Floor and walls of a 2U router shell; 3,000 a year. An 8 kg module slides in over its front edge. Datum: middle of the lower front edge; x right, y back, z up, mm.

Ears lie on walls 438 apart, supplies stop at y 461, and a 1.2 cover ends at z 88.
- Flush 2.4 rivets: cover x ±213, y 38/95/152/209/266/323/362/404; bulkhead y 337, z 12.5/44/75.5, and floor y 323, x 0/±101.6/±203.2; sill y 32, x ±38.1/±114.3/±190.5; floor x 0, y 365/430/452, and x ±213, y 370/440.
- Countersunk 3 mm screws through the walls, y/z: 21.5/74, 30/74, 52/12, 100/12, 185/19, 242.5/12, 307.5/12.
- M4 threads in the walls: y 65/96 at z 25/63, taking 18 N·m an ear; y 417.5/433.4 at z 22.5, for an earth lug that lies on the wall's outside at y 411 to 444, z 17 to 28.
- M3 threads at the rear, x/z: 212/20, -212/60.

The bulkhead drops in with its side flanges at y 342 to 355, then slides 12 forward, which brings them to y 330 to 343. Ears leave the walls open to air at y 29 to 44.

One folded sheet does this: 1.2 mm galvanised steel, punched and bent, painted outside with the seams and the earth lugs' seats masked, since a lug needs bare metal under it. At 3,000 a year a press tool of this size wouldn't pay.

The walls turn in 12 mm at the top, which gives the cover's rivets at x 213 a seat, and 12 mm at the rear, where the supplies stop and two M3 clinch nuts sit. Notches in the top flanges from y 341 to 356.5 let the bulkhead's side flanges pass.

The module slides over the front edge, so I roll it into a lip of 3 mm outer radius that shows no cut edge. The walls' front edges are hemmed for the same reason, and the hems stiffen the open end.

M4 threads are clinch nuts, since 1.2 mm holds less than two turns. The four at each ear form a 31 x 38 mm group; 18 N·m loads each with about 185 N. Square vents of 3.8 mm at a pitch of 5.4 stand behind the ear's opening and ahead of the ear.

CAD program (FreeCAD, mm):

```python
"""Base."""

import math

import FreeCAD as App
import Part
from FreeCAD import Vector

W, D, H = 438, 461, 88
T, R = 1.2, 1  # sheet, inner bend radius
BEND = T + R  # room that a bend takes
WALL = W / 2 - T  # inner face of a side wall
ROOF = H - T  # underside of the cover
FLANGE = 12
LEDGE = W / 2 - FLANGE  # inner edge of the walls' flanges
POST_Y, POST_HEM, HEM = 12, 11.8, 3  # front posts: depth and hem; the short hems
LIP_X, LIP_R, LIP_CURL, FOOT_Y, RELIEF = 214, 1.8, 230, 16, 1.5
NOTCH = (341, 356.5)  # the bulkhead's way in
VENT, VENT_PITCH, VENT_Y, VENT_Z = 3.8, 5.4, 9.3, 8.7
VENTS = [(VENT_Y + c * VENT_PITCH, VENT_Z + r * VENT_PITCH)
         for columns, rows in (((0, 1), range(14)), ((2, 4, 5, 6), range(1, 11))) for c in columns for r in rows]
RIVET_HOLE = 2.5
RIVET_HEAD = 5
RIVET_CONE = 120
CLINCH = {3: (4.2, 6.3, 1.5), 4: (5.4, 7.9, 2)}  # hole, body, height
SINK = {3: (4.6, 6.3), 4: (5.5, 8.4)}  # hole and full cone of a countersunk screw, DIN 965
EAR_SCREWS = [(y, H / 2 + z) for y in (65, 96) for z in (-19, 19)]
BLOCK_Z = 74
BLOCK_SCREWS = [(y, BLOCK_Z) for y in (21.5, 30)]
SILL_RIVETS = [(76.2 * (i - 2.5), 32) for i in range(6)]
GUIDE_SCREWS = [(52, 12), (100, 12), (185, 19), (242.5, 12), (307.5, 12)]
EDGE_X, BULK_ROW = 213, 323
EDGE_RIVETS = [(s * EDGE_X, y) for s in (-1, 1) for y in (*range(38, BULK_ROW + 1, 57), 362, 404)]
BULK_RIVETS = [(50.8 * i, BULK_ROW) for i in range(-4, 5)]
WALL_RIVETS = [(337, H / 2 + 31.5 * i) for i in (-1, 0, 1)]
POST_RIVETS = [(0, 435), (0, 452)]
FOOT_RIVETS, RAIL_RIVETS = [(0, 365), (0, 430)], (370, 440)
FLOOR_RIVETS = BULK_RIVETS[::2] + FOOT_RIVETS + POST_RIVETS[1:] + [(s * EDGE_X, y) for s in (-1, 1) for y in RAIL_RIVETS]
LUG_Z = 22.5
LUG_SCREWS = [(417.5, LUG_Z), (433.4, LUG_Z)]
DIVIDER_W = 12
PLAY = 0.3
BAY_X = (LEDGE + DIVIDER_W / 2) / 2
CAPTIVES = [(105.5, 20), (-105.5, 60)]
BAY_NUTS = [(s * BAY_X + x, z) for s in (1, -1) for x, z in CAPTIVES]  # right wall, two in another part between the supplies, left wall
X, Y, Z = Vector(1, 0, 0), Vector(0, 1, 0), Vector(0, 0, 1)


def slab(xs, ys, zs):
    """A box by its extents."""
    return Part.makeBox(xs[1] - xs[0], ys[1] - ys[0], zs[1] - zs[0], Vector(xs[0], ys[0], zs[0]))


def flange(at, way, toward, width, leg, angle=90, radius=R, t=T):
    """A bend and the flat leg behind it. at: the middle of the sheet's edge, on its inner face."""
    at = Vector(*at)
    axis = way.cross(toward)
    hinge = at + toward * radius
    a, b = at - axis * (width / 2), at + axis * (width / 2)
    edge = Part.Face(Part.makePolygon([a - toward * t, a, b, b - toward * t, a - toward * t]))
    bent = edge.revolve(hinge, axis, angle)
    if leg:
        flat = edge.extrude(way * leg)
        flat.rotate(hinge, axis, angle)
        bent = bent.fuse(flat)
    return bent


def hole(at, way, diameter):
    """A drill through the sheet."""
    return Part.makeCylinder(diameter / 2, T, at, way)


def sunk_hole(at, way, diameter, head, angle):
    """A drill through the sheet, with a countersink where it enters."""
    depth = head / 2 / math.tan(math.radians(angle / 2))
    return hole(at, way, diameter).fuse(Part.makeCone(head / 2, 0, depth, at, way))


top, end = ROOF - BEND, D - BEND
post = top - HEM - PLAY
floor = slab((R - WALL, WALL - R), (FOOT_Y, end), (0, T))
lip = [
    slab((-LIP_X, LIP_X), (LIP_R + T, FOOT_Y), (0, T)),
    flange((0, LIP_R + T, T), -Y, Z, 2 * LIP_X, 0, LIP_CURL, LIP_R),
]
wall = flange((WALL - R, (FOOT_Y + end) / 2, T), X, Z, end - FOOT_Y, top - BEND)
parts = [
    # Front post, hemmed at its front and top
    slab((WALL, W / 2), (BEND, FOOT_Y), (BEND, top)),
    slab((WALL, W / 2), (BEND, FOOT_Y - RELIEF), (0, BEND)),
    flange((WALL, BEND, post / 2), -Y, -X, post, POST_HEM, 180),
    flange((WALL, (BEND + POST_Y) / 2, top), Z, -X, POST_Y - BEND, HEM, 180),
]
for y0, y1 in ((FOOT_Y - RELIEF, NOTCH[0]), (NOTCH[1], end)):
    parts.append(flange((WALL, (y0 + y1) / 2, top), Z, -X, y1 - y0, FLANGE - BEND))
parts.append(flange((WALL, end, (BEND + top) / 2), Y, -X, top - BEND - 2 * RELIEF, FLANGE - BEND))
wall = wall.multiFuse(parts).removeSplitter()

cuts = [slab((WALL, W / 2), (y - VENT / 2, y + VENT / 2), (z - VENT / 2, z + VENT / 2)) for y, z in VENTS]
cuts += [hole(Vector(W / 2, y, z), -X, CLINCH[4][0]) for y, z in EAR_SCREWS + LUG_SCREWS]
cuts += [sunk_hole(Vector(W / 2, y, z), -X, *SINK[3], 90) for y, z in GUIDE_SCREWS + BLOCK_SCREWS]
cuts += [sunk_hole(Vector(W / 2, y, z), -X, RIVET_HOLE, RIVET_HEAD, RIVET_CONE) for y, z in WALL_RIVETS]
wall = wall.cut(cuts)

base = floor.multiFuse(lip + [wall, wall.mirror(Vector(0, 0, 0), X)]).removeSplitter()
cuts = [hole(Vector(x, D, z), -Y, CLINCH[3][0]) for x, z in BAY_NUTS[::3]]
cuts += [hole(Vector(x, y, ROOF), -Z, RIVET_HOLE) for x, y in EDGE_RIVETS]
cuts += [sunk_hole(Vector(x, y, 0), Z, RIVET_HOLE, RIVET_HEAD, RIVET_CONE) for x, y in SILL_RIVETS + FLOOR_RIVETS]
base = base.cut(cuts)

result = base
Part.show(result)
```
